- Gives an optical reader the speed of a turntable's rotor.
- Datum: the rotor's lower rim face, 104 mm outside, with a 97.97 mm spigot standing 1 mm down from it.
- The reader looks up from below, centred 57.5 mm from the axis. It needs 50 pulses a second at 33⅓ rpm.
- Above, beyond 106 mm diameter, the black platter is 2 mm from the datum. The fixed deck is 2 mm below the datum.
- A ring magnet, 94 mm across, turns inside the spigot.
- Any run-out of the pattern is heard as a slow change of pitch: keep it within 0.03 mm on the spigot.
- No load but its own weight; indoors; 200 needed yearly.

Fifty pulses a second at 33⅓ rpm means 50 x 60 / 33⅓ = 90 slots. On a 57.5 mm radius their pitch is 4.0 mm, so 2 mm slots leave webs of about the same width. Bright steel and dark gaps then pass the reader in near-equal parts. The slots are 6 mm long, which allows for some error in the reader's place.

Laser-cut stainless 304, 1 mm thick, suits the pattern: even the narrowest webs are wider than the sheet is thick. It also leaves 1 mm above the deck.

The cut edge is not true enough to centre the disc. The 98 mm bore is therefore finished by boring from the slots, to JS7, and chamfered to slip over the spigot. The disc is bonded to the rim. An error of 0.03 mm on 57.5 mm is a speed ripple of 0.05%.

CAD program (FreeCAD, mm):

```python
"""Speed disc. Z = 0 is its lower face; its top, at z = 1, lies against the datum, the rotor's lower rim face."""

import FreeCAD as App
import Part
from FreeCAD import Vector

DISC_D = 126
DISC_BORE = 98
DISC_T = 1
DISC_SLOTS = 90
TRACK_R = 57.5
SLOT_L = 6
SLOT_W = 2

# its bore centres it on the rotor within 0.03: run-out would be heard as wow
disc = Part.makeCylinder(DISC_D / 2, DISC_T).cut(Part.makeCylinder(DISC_BORE / 2, DISC_T))
bore_edges = [
    e
    for e in disc.Edges
    if isinstance(e.Curve, Part.Circle)
    and abs(e.Curve.Radius - DISC_BORE / 2) < 1e-6
    and abs(e.Curve.Center.z - DISC_T) < 1e-6
]
disc = disc.makeChamfer(0.2, bore_edges)

# one slot, lying along the radius
r1 = TRACK_R - (SLOT_L - SLOT_W) / 2
r2 = TRACK_R + (SLOT_L - SLOT_W) / 2
a = Vector(r1, -SLOT_W / 2, 0)
b = Vector(r2, -SLOT_W / 2, 0)
c = Vector(r2, SLOT_W / 2, 0)
d = Vector(r1, SLOT_W / 2, 0)
outline = Part.Wire([
    Part.LineSegment(a, b).toShape(),
    Part.Arc(b, Vector(TRACK_R + SLOT_L / 2, 0, 0), c).toShape(),
    Part.LineSegment(c, d).toShape(),
    Part.Arc(d, Vector(TRACK_R - SLOT_L / 2, 0, 0), a).toShape(),
])
slot = Part.Face(outline).extrude(Vector(0, 0, DISC_T))

slots = [
    slot.rotated(Vector(0, 0, 0), Vector(0, 0, 1), i * 360 / DISC_SLOTS)
    for i in range(DISC_SLOTS)
]
disc = disc.cut(slots)

result = disc
Part.show(result)
```
